On each leg of a lifting suit, a strap crosses the outside of a flat metal thigh link. Design the piece that holds the strap there and spreads the screw load, 400 a year.

Datum: the link's outer face, at the centre of a 20 × 20 mm square of four 4.5 mm holes. The link is 38 mm wide and 5 thick, and ends 24 mm below the datum. Behind it is a curved shell, 4.76 mm thick, with M4 threads on the same square. The webbing is 38 mm wide and 1.5 thick, runs square across the link, and is punched to match the holes.

The thigh pushes on the shell with up to 192 N, fore and aft. Hands and cartons brush past the outside, so nothing may snag, and the whole piece should stay within 12 mm of the link. It will meet sweat.

The block must trap the webbing without crushing it and give four screws a firm seat. It is milled from 6061 plate, which resists sweat, in two set-ups, one for each face.

It measures 46 × 40 × 7.5 mm. A groove 39 mm wide and 1.5 mm deep crosses the underside. The webbing fills it, while lands of 3.5 mm on both sides rest on the link, so the screws tighten metal on metal. The webbing can't slip out, because the screws also pass through it.

The screws stand 9.5 mm inside the lands, so they must be tightened to only 1 N m, with thread locker. Each then pulls about 1250 N, which bends the block by under 0.1 mm and stresses it to about 155 MPa, against a yield of 276. Friction under the 5000 N of all four, about 750 N at a coefficient of 0.15, still holds the thigh's 192 N. The 2.5 N m usual for M4 would take the block to about 390 MPa, unless the webbing took the load and was squeezed.

Four 4.5 mm holes match the link. Counterbores, 8 mm across and 3 mm deep, sink M4 button heads below the surface and leave 3 mm of metal over the groove. The 1.5 mm bevel round the top and the 4 mm corners let sleeves and cartons slide past.

CAD program (build123d, mm):

```python
"""Cuff block."""

from build123d import *

CLEAR = {2: 2.4, 2.5: 2.9, 3: 3.4, 4: 4.5}  # ISO 273 clearance holes
CUFF_SCREWS, CUFF_SCREW_SEAT, CUFF_SCREW_WELL = [(x, y) for x in (-10, 10) for y in (-10, 10)], 4.5, 8
BLOCK_L, BLOCK_W, BLOCK_T, BLOCK_R, BLOCK_BEVEL = 46, 40, 7.5, 4, 1.5
WEB = 1.5
THIGH_WEB = 38
UP = (Align.CENTER, Align.CENTER, Align.MIN)
CUT = Mode.SUBTRACT


def rods(d, z0, z1, spots=((0, 0),), at=Location()):
    """Cylinders along z: bosses, or holes when they are cut."""
    return [at * Solid.make_cylinder(d / 2, abs(z1 - z0), Plane((x, y, min(z0, z1)))) for x, y in spots]


with BuildPart() as block:
    with BuildSketch():
        RectangleRounded(BLOCK_L, BLOCK_W, BLOCK_R)
    extrude(amount=BLOCK_T)
    chamfer(block.edges().group_by(Axis.Z)[-1], BLOCK_BEVEL)
    Box(THIGH_WEB + 1, BLOCK_W, WEB, align=UP, mode=CUT)
    add(rods(CLEAR[4], 0, BLOCK_T, CUFF_SCREWS) + rods(CUFF_SCREW_WELL, CUFF_SCREW_SEAT, BLOCK_T, CUFF_SCREWS), mode=CUT)

result = block.part
```
